On a carriage that steps sideways 18 times a second at up to 27 m/s², this bracket holds a 0.53 kg stepper motor that drives a belt along a beam. From the point on the saddle's top under the beam's middle line, halfway between the saddle's front and rear edges, the beam fills 17.5 mm to either side and the saddle has M4 threads 36 mm to the right, 8 mm before and behind; the motor's face stands 23 mm to the right, its axis 25 mm forward and 45 mm up, with a 38.1 mm pilot and four M4 screws on a 47.14 mm square. The belt runs over the middle and pulls back with up to 68 N; an M5 x 0.5 sensor, 10 mm back and 32.5 mm up, points from the right at a steel flag that travels with the belt, 17.5 mm to the right of the middle, and a hood is held by an M3 screw 10 mm back and 47 mm up. Ten a year.

One bend is enough here: a foot on the saddle and an upright for the motor. The beam blocks the left side, so the foot turns right and lies under the motor. Its two screws go in before the motor does.

The belt's 68 N acts 45 mm up, a moment of 3.1 N m in the plane of the upright. The foot is 34 mm wide in that direction. One screw alone, 25 mm from the foot's edge, would see 122 N, and each sideways step adds about 40 N.

The sheet is 3 mm stainless steel. It is nearly three times as stiff as aluminium of the same thickness, needs no coating and gives an M4 screw four threads. The motor, sensor and hood therefore need no nuts for their main fixing.

The upright follows the motor's 56.4 mm square and keeps a tab behind it for the sensor and the hood's screw. It is laser-cut, bent once, and tapped in a jig.

The part in build123d (millimetres):

```python
"""Y motor bracket. Origin: on the saddle's top, under the beam's middle line and halfway between the saddle's front and rear edges."""

import math
from build123d import *

UP = (0, 0, 1)
LEFT = (-1, 0, 0)
RIGHT = (1, 0, 0)
SIDES = (-1, 1)
CLEAR = {3: 3.4, 4: 4.5, 5: 5.5, 6: 6.6, 8: 9, 10: 11, 12: 13.5}
AXIS_Y = 320
TABLE_Z = 1030
X_RAIL_YS = (AXIS_Y - 100, AXIS_Y + 100)
X_GUIDE = dict(w=15, h=15, top=28, gap=4.3, wide=34, long=61.4, holes=(26, 26), m=4, deep=5, pitch=60, sink=5.3)  # ball rail size 15
T5 = dict(back=0.5, land=0.5, root=1.3, tip=0.9, floor=1.5)
BELT_PITCH = 5
Y_RANGE = (-90, 240)
Y_BEAM = (35, 6)
Y_BEAM_Z = TABLE_Z + 1
Y_BEAM_TOP = Y_BEAM_Z + Y_BEAM[1]
Y_GUIDE = dict(w=15, h=10, top=16, gap=4, wide=32, long=43, holes=(20, 25), m=3, deep=4, pitch=40, sink=4.5)  # miniature ball rail size 15
SLIDE_Z = Y_BEAM_TOP + Y_GUIDE["top"]
SLIDE_T = 7
Y_CLAMP = (26, 25, 4)
Y_PAD_T = 6
Y_CLAMP_Y = 512.5
Y_FLAG_L = 12
Y_TEETH = 12
Y_MOTOR_Y = 395
Y_PULLEY_R = Y_TEETH * BELT_PITCH / (2 * math.pi)
Y_BELT_LOW = SLIDE_Z + SLIDE_T + Y_PAD_T
Y_BELT_Z = Y_BELT_LOW + T5["back"] + Y_PULLEY_R
Y_MOTOR = dict(side=56.4, long=45, holes=47.14, pilot=38.1, shaft=6.35, out=24)  # NEMA 23
Y_BRACKET_X = 20
Y_BRACKET_T = 3
Y_HOME = Y_RANGE[0] + 7  # here the front edge of the belt pad's flag reaches the margin sensor
Y_FOOT_SCREWS, Y_SENSOR = [(36, y) for y in (-8, 8)], (Y_CLAMP_Y + Y_CLAMP[1] / 2 - Y_FLAG_L + Y_HOME, SLIDE_Z + SLIDE_T + 3.5)
Y_COVER_SCREWS = [(430, 1078), (728, 1058)]


def at(point, way=UP):
    """A place whose z axis points along way."""
    return Location(Plane(point, z_dir=way))


def rows(pitch_x, pitch_y=None):
    """The four corners of a hole pattern."""
    return [(x * pitch_x / 2, y * (pitch_y or pitch_x) / 2) for x in SIDES for y in SIDES]


def outline(*corners):
    """A sketch through the corners (x, y) or (x, y, radius)."""
    with BuildSketch() as sketch:
        Polygon(*[corner[:2] for corner in corners], align=None)
        for x, y, *radius in corners:
            if radius:
                fillet(sketch.vertices().sort_by_distance((x, y, 0))[0], radius[0])
    return sketch.sketch


def prism(axis, corners, start, end, mode=Mode.ADD):
    """Extrudes an outline along an axis; its corners are (y, z) along x, (x, z) along y and (x, y) along z."""
    plane = {"x": Plane.YZ.offset(start), "y": Plane.XZ.offset(-end), "z": Plane.XY.offset(start)}[axis]
    extrude(plane * outline(*corners), amount=end - start, dir=plane.z_dir, mode=mode)


def holes(points, d, depth, way=UP):
    """Plain holes; way points out of the face that they start in."""
    with Locations(*[at(p, way) for p in points]):
        Cylinder(d / 2, depth, align=(Align.CENTER, Align.CENTER, Align.MAX), mode=Mode.SUBTRACT)


def on_z(z, points):
    return [(x, y, z) for x, y in points]


def on_x(x, points):
    return [(x, y, z) for y, z in points]


t, x, half, w = Y_BRACKET_T, Y_BRACKET_X, X_GUIDE["wide"] / 2, Y_MOTOR["side"] / 2
y, z = Y_MOTOR_Y - X_RAIL_YS[1], Y_BELT_Z - Y_BEAM_Z
end = Y_FOOT_SCREWS[0][0] + 8
with BuildPart() as bracket:
    prism("y", [(x, 0, 2 * t), (end, 0), (end, t), (x + t, t, t), (x + t, z + 9), (x, z + 9)], -half, half)
    prism("x", [(-half, 14), (y + w, 14), (y + w, z + w, 3), (y - w, z + w, 3), (y - w, z - w, 3)], x, x + t)
    holes([(x, y, z)], Y_MOTOR["pilot"] + 0.3, t, LEFT)
    holes(on_x(x + t, [(y + dy, z + dz) for dy, dz in rows(Y_MOTOR["holes"])]), 4, t, RIGHT)
    holes([(x + t, Y_COVER_SCREWS[0][0] - X_RAIL_YS[1], Y_COVER_SCREWS[0][1] - Y_BEAM_Z)], 3, t, RIGHT)
    holes([(x, Y_SENSOR[0] - X_RAIL_YS[1], Y_SENSOR[1] - Y_BEAM_Z)], 5, t, LEFT)
    holes(on_z(t, Y_FOOT_SCREWS), CLEAR[4], t)

result = bracket.part
```
